- Task: join the lower leaf of a folding door to the guide that runs in a track beside it. The door has one at each side.
- Datum: the guide pin's axis, where it crosses the guide's inboard face.
- Leaf: 6 mm clear acrylic. Its flat inner face lies 13 mm ahead of the datum, and its side edge 6 mm outboard.
- Guide: an acetal plate 18 mm front to back, 50 mm high and 6 mm thick, centred on the datum. It lies flat against this part's outboard side.
- Assembly: the guide's pin already stands in its track when the door is brought up from the front. The two are joined then, with hand tools, from the inboard side.
- Load: 60 N up or down on the pin, 10 mm outboard, when the door meets its stop.
- Rooms run from 15 to 35 °C. The yearly need is 400.

Two joints meet here: a lasting one to the acrylic, and one that can be closed once the door is in place. I use a plain block of aluminium 6061, milled, tumbled and anodised, 13 mm wide, 22 mm deep and 50 mm high.

Its front face is glued to the leaf, which needs no holes in the acrylic. With about 13 × 48 mm of glue, 60 N gives 0.1 MPa of shear, and its 16 mm sideways lever twice that again. The pin's 13 mm lever adds 60 × 13 / (13 × 48² / 6) = 0.16 MPa of peel. The adhesive is elastic, because over 50 mm and 20 K acrylic grows about 0.05 mm more than aluminium.

The depth of 22 mm spans the 13 mm from leaf to pin axis and 9 mm more, so the block ends flush with the guide. Two M3 screws, 26 mm apart, pass through from the inboard side into the guide's 6 mm. Counterbores 3 mm deep sink their heads.

The part in build123d (millimetres):

```python
"""Guide block, drawn on its side: the origin is the datum, x points back, y runs along the height and z points outboard."""

from build123d import *

CUT = Mode.SUBTRACT
CLEAR = {2.5: 2.9, 3: 3.4, 4: 4.5, 8: 9}
POST_Y = 217
DOOR_Y = -230
GUIDE_H = 50
GUIDE_W = 13
GUIDE_SCREWS = 26


def grid(dx, dy, z=0, nx=2, ny=2):
    return [Pos((i - (nx - 1) / 2) * dx, (j - (ny - 1) / 2) * dy, z) for j in range(ny) for i in range(nx)]


def on(frames, places):
    """Each of the places in each of the frames."""
    return [f * p for f in (frames if isinstance(frames, list) else [frames]) for p in places]


def lift(places, height):
    return on(places, [Pos(0, 0, height)])


def flip(places):
    return on(places, [Rot(180, 0, 0)])


SHOE_HOLES = flip(grid(0, GUIDE_SCREWS, nx=1))


def drill(places, d, depth):
    with Locations(*places):
        Cylinder(d / 2, depth, align=(Align.CENTER, Align.CENTER, Align.MAX), mode=CUT)


def slab(w, l, r, zs, centre=(0, 0), mode=Mode.ADD):
    with BuildSketch(Pos(*centre, zs[0])) as outline:
        RectangleRounded(w, l, r)
    extrude(outline.sketch, zs[1] - zs[0], mode=mode)


with BuildPart() as part:
    slab(22, GUIDE_H, 1, (-GUIDE_W, 0), (DOOR_Y + POST_Y + 11, 0))
    drill(lift(SHOE_HOLES, GUIDE_W), CLEAR[3], GUIDE_W)
    drill(lift(SHOE_HOLES, GUIDE_W), 6, 3)

result = part.part
```
